This hub joins a robot's wheel to its driven axle. Distances run outward from the seal race on which it bears.

- Axle: 19.97 mm journal, up to 22 mm. A 6 × 6 × 18 mm key lies from 2 to 20 mm, its top 12.5 mm from the axis. An M16 nut on a 30 mm washer must clamp the hub against the race.
- Wheel: a 5 mm disc whose inner face lies at 9.5 mm, with a 40.2 mm bore and four 9 mm holes for M8 bolts on a 70 mm circle. The bolts go in from outside. The wheel leaves 138 mm of room across.
- A cap with a 40.2 mm bore, starting at 16.5 mm, is pushed on by hand and must keep water out.
- Torque: 30 Nm peak. Kerbs add 1.7 kN up and 1.4 kN back at 7.5 mm.
- Rain and road salt.
- 480 a year.

Torque enters through a short key and leaves through four threads, so the hub is C45 steel, turned and zinc-plated. At 30 Nm the key carries 3 kN. On 12 mm of straight flank and 2.5 mm of height that is 100 MPa, which reverses with every start and stop and would wear an aluminium keyway sooner.

The flange is 88 mm across and 9.5 mm thick. That gives the M8 threads more than their own diameter in length, and 5 mm of metal outside them.

A 40 mm sleeve centres the wheel. It ends at 26.5 mm, past the journal's end, so the nut clamps the hub and not the axle's step. The broached keyway reaches 12.8 mm from the axis, 0.3 mm clear of the key.

A groove 37 mm across and 2.7 mm wide, from 19.5 mm on, holds a 2 mm O-ring. It grips the cap and seals it.

The part in build123d (millimetres):

```python
"""Wheel hub. z runs outward from the robot's middle; the face of the seal race, the brief's zero, is at z = 282.5."""

import math
from build123d import *

BOLT_CIRCLE = 70
RACE_Z = (270, 282.5)
KEY = (6, 18)
HUB_GROOVE, GROOVE_W = (37, 302), 2.7  # diameter and z of the groove for a 2 mm O-ring
HUB = (((88, RACE_Z[1], 0.5), (88, 292, 0.5), (40, 292), (40, HUB_GROOVE[1]), HUB_GROOVE, (HUB_GROOVE[0], HUB_GROOVE[1] + GROOVE_W), (40, HUB_GROOVE[1] + GROOVE_W),
        (40, 309, 0.8)), ((20, RACE_Z[1], 0.5), (20, 309, 0.5)))
HUB_KEYWAY, DISC_Z = 12.8, (292, 297)  # DIN 6885


def circle_of(diameter, start=45):
    """Four places on a bolt circle."""
    return [(diameter / 2 * math.cos(a), diameter / 2 * math.sin(a)) for a in (math.radians(start + 90 * k) for k in range(4))]


def slab(x=(-500, 500), y=(-600, 600), z=(0, 1400)):
    """A box between limits."""
    (x0, x1), (y0, y1), (z0, z1) = sorted(x), sorted(y), sorted(z)
    return Solid.make_box(x1 - x0, y1 - y0, z1 - z0, Plane((x0, y0, z0)))


def drill(places, diameter, depth=30, plane=Plane.XY):
    """Holes in the piece being built, reaching depth to both sides of a plane."""
    with Locations(*(p if isinstance(p, Location) else plane.location * Pos(*p) for p in places)):
        Cylinder(diameter / 2, 2 * depth, mode=Mode.SUBTRACT)


def rounded(points, radius=0):
    """A polygon with rounded corners."""
    if sum(a[0] * b[1] - a[1] * b[0] for a, b in zip(points, [*points[1:], points[0]])) < 0:
        points = points[::-1]
    with BuildSketch() as sketch:
        Polygon(*points, align=None)
        if radius:
            fillet(sketch.vertices(), radius)
    return sketch.sketch


def contour(profile):
    """The corners (radius, z) of a turned piece's half section: up the outside and down the bore, with chamfers."""
    outside, bore = profile
    bore = bore or ((0, outside[0][1]), (0, outside[-1][1]))
    if bore[-1][0] == 0 and bore[-1][1] < outside[-1][1]:
        bore = (*bore, (0, outside[-1][1]))
    corners, points = [*outside, *reversed(bore)], []
    for before, here, after in zip([corners[-1], *corners], corners, [*corners[1:], corners[0]]):
        corner = Vector(here[0] / 2, here[1])
        if len(here) == 2:
            points.append(corner)
        else:
            points += [corner + (Vector(other[0] / 2, other[1]) - corner).normalized() * here[2] for other in (before, after)]
    return [(round(p.X, 4), round(p.Y, 4)) for p in points]


def half_section(profile):
    return Plane.XZ * rounded(contour(profile))


with BuildPart() as hub:
    revolve(half_section(HUB), Axis.Z)
    add(slab((0, HUB_KEYWAY), (-KEY[0] / 2, KEY[0] / 2)), mode=Mode.SUBTRACT)
    drill(circle_of(BOLT_CIRCLE), 8, plane=Plane.XY.offset(DISC_Z[0]))

result = hub.part
```
